The drop-down end gate of a cargo robot's bed has an upright at each side and one in the middle. A bar must close each gap between them halfway up, so that cargo cannot slip through. The facing sides of the uprights are flat and 252.5 mm apart; the middle upright is 15 mm wide, the outer one 25 mm deep. When the gate lies open, someone may sit on it, and then one bar can carry 800 N at its middle. It lives outdoors and is knocked by cases. The yearly number is 800.

I use 15 x 15 x 1.5 mm square tube, sawn square to 252.5 mm and welded between the uprights. Its faces then lie flush with the middle upright, so cases have no step to catch on there, and the welds close its ends against water.

Taking the ends as free to turn, which is the harder case, 800 N at the middle gives 800 x 252.5 / 4 = 50.5 N m. The section modulus is about 306 mm³, so the stress is 165 MPa. In S355 that leaves a factor of about two, which mild steel would not. Cargo leaning on the closed gate presses on the same face as someone sitting on the open one, so the same sum covers it up to 800 N. Square tube is equally strong both ways, so the bar also takes that load from above when the gate is closed.

It needs no holes or machining.

CAD program (build123d, mm):

```python
"""Gate mid rail."""

import math
from build123d import *

RIGHT, LEFT = SIDES = (-1, 1)
RAIL = (15, 15, 1.5)
GATE_W = 535
STILE = (15, 25, 2)


def polar(length, angle):
    return Vector(length * math.cos(math.radians(angle)), length * math.sin(math.radians(angle)))


def tube_radius(section):
    """Outside corner radius of a stock tube."""
    return 1.5 * section[2]


GATE_RAIL_L = GATE_W - STILE[0]
GATE_HALF_L = (GATE_RAIL_L - RAIL[0]) / 2
section = RAIL
length = GATE_HALF_L
mitres = (0, 0)

wide, high, wall = section
with BuildPart() as tube:
    with BuildSketch(Plane.YZ):
        RectangleRounded(wide, high, tube_radius(section))
        RectangleRounded(wide - 2 * wall, high - 2 * wall, tube_radius(section) - wall, mode=Mode.SUBTRACT)
    extrude(amount=length / 2 + wide, both=True)
    for end, mitre in zip(SIDES, mitres):
        split(bisect_by=Plane((end * length / 2, 0, 0), z_dir=polar(end, -mitre)), keep=Keep.BOTTOM)

result = tube.part
```
